- Closes the end of a thin socket tube on a drone's plug-in boom, so that the boom can't rattle, and lets go for transport.
- Socket: 38.1 outside, 0.9 wall, slit lengthwise at its end. Boom: 36 outside, with 0.3 of play on the diameter.
- A fairing ends 12 short of the socket's mouth, round, with a radius of 21.7. Beyond the mouth the boom is bare.
- Side load from the boom at the mouth: up to 560 N, with rotor vibration.
- Crews work it with one hex key, from below, on the side facing the fuselage.
- Rain and dust.
- 160 a year.

A slit ring with one cross screw grips all round and needs no loose nut. It is milled and bored from 7075-T6, then slit, drilled, tapped and painted.

The ring is 12 mm wide and fills the bare end of the socket. Its outside radius of 21.7 mm runs flush with the fairing, which leaves a wall of 2.65 mm that still flexes. The bore is 38.1 mm, the tube's own size.

To take up 0.3 mm on the diameter, the ring must shorten by π × 0.3 = 0.94 mm. The lugs tilt as it does: measured from the ring's middle radius of 20.4 mm, their tips at 31 mm close by 0.94 × 31 / 20.4 = 1.43 mm. A slit of 1.5 mm would leave only 0.07 mm there, and slightly looser tubes would shut it before the boom is held. So it is 2 mm wide, which leaves 0.57 mm, takes up play of as much as 0.42 mm, and still leaves 5 mm of thread.

The lugs reach 31 mm from the axis and carry an M4 screw at 26 mm. One lug has a 4.5 mm clearance hole and the other is threaded, with 5 mm of thread. Medium thread locker, put on afresh each time the boom is fitted and left to cure before the flight, keeps the rotors from shaking the screw loose. Fillets of 1.6 mm ease the corners where the lugs leave the ring.

The part in OpenSCAD (millimetres):

```openscad
// Socket collar.

$fn = 192;

CLEAR_4 = 4.5;  // clearance hole
SOCKET_D = 38.1;
COLLAR_R = 21.7;
COLLAR_T = 12;
COLLAR_SLIT = 2;
COLLAR_LUG = [31, 6];  // the lugs look inboard, and their tips close more than the ring
COLLAR_BOLT_X = 26;
LUG_FILLET = 1.6;
eps = 0.01;

// A bore along y between two values.
module bore(d, start, end) {
    translate([COLLAR_BOLT_X, start, 0])
        rotate([-90, 0, 0])
            cylinder(d = d, h = end - start);
}

module collar_outline() {
    offset(r = -LUG_FILLET)
        offset(delta = LUG_FILLET)
            union() {
                circle(COLLAR_R);
                translate([0, -COLLAR_LUG[1]])
                    square([COLLAR_LUG[0], 2 * COLLAR_LUG[1]]);
            }
}

// A slit collar; its screw passes one lug and is threaded in the other.
// z runs along the boom, x points to the fuselage and y up, so the screw's head lies below.
module socket_collar() {
    reach = COLLAR_LUG[0];
    half = COLLAR_LUG[1];
    difference() {
        linear_extrude(COLLAR_T, center = true)
            collar_outline();
        cylinder(d = SOCKET_D, h = COLLAR_T + 2 * eps, center = true);
        translate([0, -COLLAR_SLIT / 2, -COLLAR_T / 2 - eps])
            cube([reach + eps, COLLAR_SLIT, COLLAR_T + 2 * eps]);
        bore(CLEAR_4, -half - eps, 0);
        bore(4, -eps, half + eps);
    }
}

socket_collar();
```
